- Two of these carry the battery of a small boat above the bilge, one on each side of the centreline; 300 are needed a year.
- Datum: the flat ABS hull floor, at the front face of a 4 mm ABS bulkhead.
- The bulkhead has a slot for each, 12.4 mm wide and 50.3 mm high, centred 30 mm off the centreline.
- A sheet-metal tray rests 50 mm above the floor, from 24 to 272 mm aft. Its M4 screws come down 53 and 243 mm aft and reach 8 mm below it.
- Straps 25 mm wide and 1.5 mm thick pass under the tray, 86 and 210 mm aft.
- Battery: 5.3 kg, centred about 107 mm above the floor. It must hold under five times its weight in any direction, 261 N for the pair.
- Bilge water may stand round the foot.

Hull and bulkhead are ABS, so an ABS rail glues to both and moves with them in heat. I rout it from 12 mm sheet, 302 mm long and 50 mm high, with its front end filling the bulkhead's slot.

A sideways load bends each rail at its foot: 131 N x 50 mm / (302 x 12² / 6) = 0.9 MPa in the glue.

The tray's screws go into heat-set M4 inserts. Their 5 mm holes are 10 mm deep in the top edge, with 3.5 mm of plastic on each side. The same load, 57 mm above them, tips the tray over the far rail's edge and pulls 261 x 57 / (2 x 66) = 113 N on each near screw.

Two notches, 35 mm wide and 4 mm deep, let the straps slide through under the tray.

Three slots of 54 x 22 mm take about 40 g out of 190 g. They stop 7 mm below the insert holes.

CAD program (CadQuery, mm):

```python
"""Rail. Lies on its side: x along the boat, y up."""

import cadquery as cq

SIDES = (-1, 1)  # fore, aft
INSERT_HOLE, INSERT_DEEP = 5, 10  # for M4 heat-set inserts
AFT_X = 782
RAIL_FROM = AFT_X
RAIL_TO = 1084
RAIL_T = 12
RAIL_H = 50
BATTERY_X = 930
TRAY_SCREW = 95
BELT_X = (BATTERY_X - 62, BATTERY_X + 62)
BELT_W = 25
RAIL_SCREWS = [BATTERY_X + end * TRAY_SCREW for end in SIDES]
RAIL_L = RAIL_TO - RAIL_FROM
RAIL_WINDOWS, RAIL_WINDOW = [RAIL_L / 2 + 96 * k for k in range(-1, 2)], (54, 22)
RAIL_NOTCH, RAIL_NOTCH_R = (BELT_W + 10, 4), 3.5

rail = (
    cq.Workplane("XY")
    .box(RAIL_L, RAIL_H, RAIL_T, centered=False)
    .pushPoints([(x, RAIL_H / 2 - 3) for x in RAIL_WINDOWS])
    .slot2D(*RAIL_WINDOW)
    .cutThruAll()
)

notches = (  # the battery straps pass here
    cq.Workplane("XY")
    .pushPoints([(x - RAIL_FROM, RAIL_H) for x in BELT_X])
    .box(RAIL_NOTCH[0], 2 * RAIL_NOTCH[1], RAIL_T, centered=(True, True, False))
    .edges("|Z")
    .fillet(RAIL_NOTCH_R)
)

inserts = (
    cq.Workplane("XZ", origin=(0, RAIL_H, RAIL_T / 2))
    .pushPoints([(x - RAIL_FROM, 0) for x in RAIL_SCREWS])
    .circle(INSERT_HOLE / 2)
    .extrude(INSERT_DEEP)
)

result = rail.cut(notches).cut(inserts)
```
